- We need the nose of a bench fume extractor. It takes in 20 m³/h of flux smoke from a joint 100 mm ahead and holds the work light.
- Datum in mm: x forward, y from the centreline, z above the bench. The nose may reach x 300.
- Base, 212 wide: meets it on a plane leaning 12.5° from x 202.3; screw bosses at x 211, y 0 and ±80, underside z 4.6, reached from below.
- Lid: z 41 to 107, shoulders R38; its front edge leans likewise from x 217.3, with an R19 corner at the bottom, and its last 5 mm is thinned from inside to 1.35 for a lap. Three latch teeth at y 0 and ±4 hook 2.5 under an edge at x 233.2, z 87.5, and pull up with 4 N. A fingertip must reach the latch blade just behind that edge.
- Lamp: window 72 x 11 centred at x 257, z 61, aimed 30° down; its board lies 6.5 behind the lens seat.
- Key console: ST2.9 screws at y −70 and −24, z 92, against a face at x 247.
- Static-protected bench, 8,000 a year.

Smoke intake, lamp seat and latch keeper all face forward or open forward, so one ABS moulding can have its cavity leave at the nose. Dissipative ABS suits the bench, and the wall is 3 mm.

The mouth is about 140 x 55 mm. Its back wall slopes 30°, which aims the lamp without a bracket. Below the window the same wall has 32 slots, each under 5 mm wide. They give about 2,000 mm², so 20 m³/h enters at 2.8 m/s.

That flow does not catch the smoke at 100 mm. For a mouth close over a bench, speed is flow / (5 x distance² + mouth area): 0.00556 / (0.05 + 0.0077) = 0.1 m/s at the joint, where still air asks for at least 0.25 m/s. The nose reaches that only to about 54 mm, so at 100 mm much of the smoke escapes. No other mouth cures this at 20 m³/h: even a tiny one with a flange round it, which saves a quarter of the flow, gives 0.00556 / (0.75 x 0.05) = 0.15 m/s at the joint.

The lead engineer must therefore choose before the nose is made. Either the flow rises to about 52 m³/h, which these slots would pass at 7.2 m/s, and the blower is chosen for that with the filter in place; or the joint is kept within 54 mm of the mouth. The higher flow is the better choice, as it keeps the 100 mm.

A scoop 28 mm wide and 17 mm deep lets a finger reach the latch. Its 2.5 mm floor is also the keeper: the teeth hook under its rear edge. The scoop runs out through the nose, so it leaves with the cavity.

A collar behind the window seats the lamp's board, and two bosses take the console. Only the three countersunk holes in the floor need a slide.

CAD program (FreeCAD, mm):

```python
"""Cowl."""

from math import cos, radians, sin, sqrt, tan
import FreeCAD as App
import Part
from FreeCAD import Vector

LENGTH, HALF, HEIGHT = 269.5, 106, 111
UNDER, RIM, LID_EDGE, TOP = 1.5, 40.2, 41, 107  # heights over the bench
BILGE = 5
WALL = 3
GAP = 0.3
DRAFT = 1
SLOPE = tan(radians(DRAFT))
LEAN = 12.5  # of both seams and the crease
BASE_SEAM, LID_SEAM, CREASE = 202.3, 217.3, 237.8  # where their planes meet the bench
LID_CORNER = 19
LID_GAP = 0.8
LAP = 4
LAP_Z = 58
CHEEKS = [(0, 0, 40), (10, 12, 30), (20, 30, 16)]  # ahead of the crease: run, draw-in and shoulder radius
BROW = [(262.5, 87), (266.5, 84), (268.7, 80), (LENGTH, 73), (268.4, 61), (265.3, 50), (260, 38.5), (251.5, 24.5), (240.3, 7.5)]
SCOOP_X, SCOOP_W, SCOOP_DEEP, SCOOP_WALL = 233.2, 28, 17, 2.5
PILOT, BOSS_D, CLEAR = 2.3, 6.2, 3.2  # ST2.9
FLOOR = UNDER + WALL
COWL_RISE = 0.5
COWL_SCREWS = [(211, y) for y in (-80, 0, 80)]
MOUTH_W, MOUTH_Z = 140, (15, 70)
LAMP_AT, AIM = (257, 0, 61), 30  # the mouth's back wall looks down by AIM
INTAKE_Z, INTAKE_H, INTAKE_W, INTAKE_PITCH, INTAKE_N = (26, 42.5), 14, 5, 8, 16
WINDOW_W = 72
WINDOW_H = 11
LAMP_DEEP = 6.5
DECK_Z = (34, 75)
KEY_Y = -47
CONSOLE_X = (198, 247)
CONSOLE_EARS = [(KEY_Y + y, 92) for y in (-23, 23)]
FAR = 300


def leaning(origin, angle=LEAN):
    """A plane across the product that looks forward and down."""
    a = radians(angle)
    turn = App.Rotation(Vector(0, 1, 0), Vector(sin(a), 0, cos(a)), Vector(cos(a), 0, -sin(a)), "ZXY")
    return App.Placement(Vector(*origin), turn)


def offset(plane, distance):
    """The plane, moved along its normal."""
    return plane * App.Placement(Vector(0, 0, distance), App.Rotation())


LAMP = leaning(LAMP_AT, AIM)


def seam(station, z):
    """(x, z) on a leaning seam."""
    return station + z * tan(radians(LEAN)), z


def cowl_under(x):
    return UNDER + COWL_RISE * (x - BASE_SEAM) / (CREASE - BASE_SEAM)


def outline(runs):
    """A wire of lines (two points) and arcs (three points)."""
    return Part.Wire([(Part.Arc if len(run) == 3 else Part.LineSegment)(*run).toShape() for run in runs])


def side_point(x, z):
    return Vector(x, -FAR, z)


def across(wire):
    """A side outline (x, z), drawn out across the product."""
    return Part.Face(wire).extrude(Vector(0, 2 * FAR, 0))


def ahead(plane, depth=FAR):
    """All that lies in front of the plane, as far as depth."""
    return Part.makeBox(2 * FAR, 2 * FAR, depth, Vector(-FAR, -FAR, 0)).transformed(plane.toMatrix())


def rounded_rectangle(w, h, r, z):
    x, y = w / 2, h / 2
    q = r * (1 - sqrt(0.5))
    return outline([
        (Vector(x, r - y, z), Vector(x, y - r, z)),
        (Vector(x, y - r, z), Vector(x - q, y - q, z), Vector(x - r, y, z)),
        (Vector(x - r, y, z), Vector(r - x, y, z)),
        (Vector(r - x, y, z), Vector(q - x, y - q, z), Vector(-x, y - r, z)),
        (Vector(-x, y - r, z), Vector(-x, r - y, z)),
        (Vector(-x, r - y, z), Vector(q - x, q - y, z), Vector(r - x, -y, z)),
        (Vector(r - x, -y, z), Vector(x - r, -y, z)),
        (Vector(x - r, -y, z), Vector(x - q, q - y, z), Vector(x, r - y, z)),
    ])


def pad(plane, w, h, r, depth, draft=DRAFT):
    """A rounded block that is w x h on the plane and narrows away from it."""
    less = abs(depth) * tan(radians(draft))
    ends = [rounded_rectangle(w - 2 * d, h - 2 * d, r - d, at) for at, d in ((0, 0), (depth, less))]
    return Part.makeLoft(ends, True, True).transformed(plane.toMatrix())


def pegs(places, d, tip, root, plane=App.Placement(), draft=DRAFT / 2):
    """Drafted bosses or cored holes, d across at the tip."""
    long = abs(tip - root)
    way = Vector(0, 0, 1 if tip > root else -1)
    return [
        Part.makeCone(d / 2 + long * tan(radians(draft)), d / 2, long, Vector(x, y, root), way).transformed(plane.toMatrix())
        for x, y in places
    ]


def rounding(centre, normal, r, up):
    """A corner's arc, from the side with that normal to the flat above or below."""
    flat = Vector(0, up, 0)
    return [centre + normal * r, centre + (normal + flat).normalize() * r, centre + flat * r]


def section(station, half, z0, z1, r, bilge=0):
    """A leaning section of the lid or, with a bilge radius, of the cowl."""
    k = 1 / cos(radians(LEAN))
    low, knee, high = [Vector(half - abs(z - RIM) * SLOPE, z * k, 0) for z in (z0, RIM, z1)]
    if bilge:
        side = Part.Circle(low, knee, high)
        hub, radius = side.Center, side.Radius

        def corner(v, r, up):
            y = v - up * r
            centre = Vector(hub.x + sqrt((radius - r) ** 2 - (y - hub.y) ** 2), y, 0)
            return rounding(centre, (centre - hub).normalize(), r, up)

        foot = corner(low.y, bilge, -1)[::-1]
        shoulder = corner(high.y, r, 1)
        right = [foot, [foot[-1], knee, shoulder[0]], shoulder]
    else:
        low = Vector(half + (RIM - z0) * SLOPE, z0 * k, 0)
        normal = Vector(high.y - low.y, low.x - high.x, 0).normalize()
        y = high.y - r
        centre = Vector((low.dot(normal) - r - y * normal.y) / normal.x, y, 0)
        shoulder = rounding(centre, normal, r, 1)
        right = [[low, shoulder[0]], shoulder]
    left = [[Vector(-p.x, p.y, 0) for p in reversed(run)] for run in reversed(right)]
    top = [right[-1][-1], left[0][0]]
    bottom = [left[-1][-1], right[0][0]]
    return outline(right + [top] + left + [bottom]).transformed(leaning((station, 0, 0)).toMatrix())


def lid_outline(grow=0):
    x, z = seam(LID_SEAM + grow, LID_EDGE - grow)
    r = LID_CORNER + grow
    run = r * tan(radians(45 - LEAN / 2))
    corner, centre = side_point(x, z), side_point(x - run, z + r)
    start = side_point(x - run, z)
    middle = centre + (corner - centre).normalize() * r
    end = side_point(x + run * sin(radians(LEAN)), z + run * cos(radians(LEAN)))
    top = side_point(*seam(LID_SEAM + grow, FAR))
    back = side_point(-FAR, FAR)
    low = side_point(-FAR, z)
    return outline([(low, start), (start, middle, end), (end, top), (top, back), (back, low)])


def mouth(grow, back):
    """The intake recess."""
    at = leaning((LENGTH + 1, 0, sum(MOUTH_Z) / 2), 0)
    block = pad(at, MOUTH_W + 2 * grow, MOUTH_Z[1] - MOUTH_Z[0] + 2 * grow, 10 + grow, -50, 2 * DRAFT)
    return block.common(ahead(offset(LAMP, -back)))


def snout(inset):
    """The cowl's form, or the room in it: a band, a crease, and rounded cheeks that run out in the brow."""
    half, top, crease = HALF - 0.7 - inset, TOP - 1.4 - inset, CREASE - inset / 2
    brow = [(x - 1.1 * inset, z - 0.3 * inset * (z > 75)) for x, z in BROW]
    curve = Part.BSplineCurve()
    curve.interpolate([side_point(x, z) for x, z in brow])
    rest = [brow[0], (brow[0][0] - 2.5, HEIGHT), (0, HEIGHT), (0, 0), (CREASE + 0.4 - 1.1 * inset, 0), brow[-1]]
    profile = Part.Wire([curve.toShape()] + Part.makePolygon([side_point(x, z) for x, z in reversed(rest)]).Edges)
    cheeks = [section(crease + run, half - less, UNDER + COWL_RISE + inset + run, top - less, r - inset, BILGE - inset) for run, less, r in CHEEKS]
    base = section(BASE_SEAM - inset / 10, HALF - inset, UNDER + inset, TOP + 1 - 1.5 * inset, 36 - inset, BILGE - inset)
    band = Part.makeLoft([base, cheeks[0]], True)
    front = Part.makeLoft(cheeks, True, False, False, 8)
    return band.fuse(front).common(across(profile))


def cowl_openings():
    """Intake slots and the lamp's window."""
    wall = ahead(offset(LAMP, -LAMP_DEEP - 1), LAMP_DEEP + 1)
    holes = [
        pad(leaning((LID_SEAM, (i - (INTAKE_N - 1) / 2) * INTAKE_PITCH, z), 0), INTAKE_W + 0.3, INTAKE_H, 2, 40, 0.6)
        for i in range(INTAKE_N)
        for z in INTAKE_Z
    ]
    holes.append(pad(leaning((LID_SEAM, 0, LAMP_AT[2]), 0), WINDOW_W + 0.8, WINDOW_H + 0.8, 2, 50, 0.6))
    return [hole.common(wall) for hole in holes]


def scoop(grow):
    """Lets a fingertip under the lid's front edge and onto the latch blade; its floor is the latch's keeper."""
    at = leaning((SCOOP_X, 0, TOP), 0)
    return pad(at, SCOOP_W + 2 * grow, 2 * (SCOOP_DEEP + grow), 7 + grow, 40, -DRAFT)


def countersinks():
    holes = []
    for x, y in COWL_SCREWS:
        shank = pegs([(x, y)], CLEAR, FLOOR + 0.5, 0)[0]
        head = pegs([(x, y)], 2.9, cowl_under(x) + 1.93, 0, draft=45)[0]
        holes.append(shank.fuse(head))
    return holes


def make_cowl():
    lap = (WALL + GAP) / 2
    # goes under the lid's edge
    lip = Part.makeLoft([section(x, HALF - lap - d, DECK_Z[0], TOP - lap - d, 38.3 - lap) for x, d in ((LID_SEAM - LAP, 0.1), (LID_SEAM + 2 * LID_GAP, 0))], True)
    reach = [(LID_SEAM, LAP_Z + 3), (FAR, LAP_Z - 15), (FAR, HEIGHT), (LID_SEAM, HEIGHT), (LID_SEAM, LAP_Z + 3)]
    lip = lip.common(across(Part.makePolygon([side_point(x, z) for x, z in reach])))

    inner = snout(WALL / 2)
    yz = leaning((0, 0, 0), 0)
    cowl = snout(0).common(ahead(offset(yz, seam(BASE_SEAM, FLOOR)[0])))
    cowl = cowl.cut(across(lid_outline(LID_GAP)).cut(lip))
    cowl = cowl.cut(snout(WALL).cut(mouth(WALL, WALL)))
    above = ahead(App.Placement(Vector(0, 0, TOP - WALL - GAP), App.Rotation()))
    cowl = cowl.fuse(scoop(SCOOP_WALL).common(inner).cut(above))
    cowl = cowl.cut(mouth(0, 0)).cut(scoop(0))
    # collar for the light board, bosses for the console
    collar = pad(leaning((LENGTH, 0, LAMP_AT[2]), 0), WINDOW_W + 4.2, WINDOW_H + 4.2, 3.5, -30, 0.6)
    cowl = cowl.fuse(collar.common(ahead(offset(LAMP, -LAMP_DEEP), LAMP_DEEP - 1)))
    for boss in pegs(CONSOLE_EARS, BOSS_D, CONSOLE_X[1], LENGTH, yz):
        cowl = cowl.fuse(boss.common(inner))
    for hole in pegs(CONSOLE_EARS, PILOT - 0.1, CONSOLE_X[1] + 12, CONSOLE_X[1], yz):
        cowl = cowl.cut(hole)
    return cowl.cut(cowl_openings() + countersinks()).removeSplitter()


result = make_cowl()
Part.show(result)
```
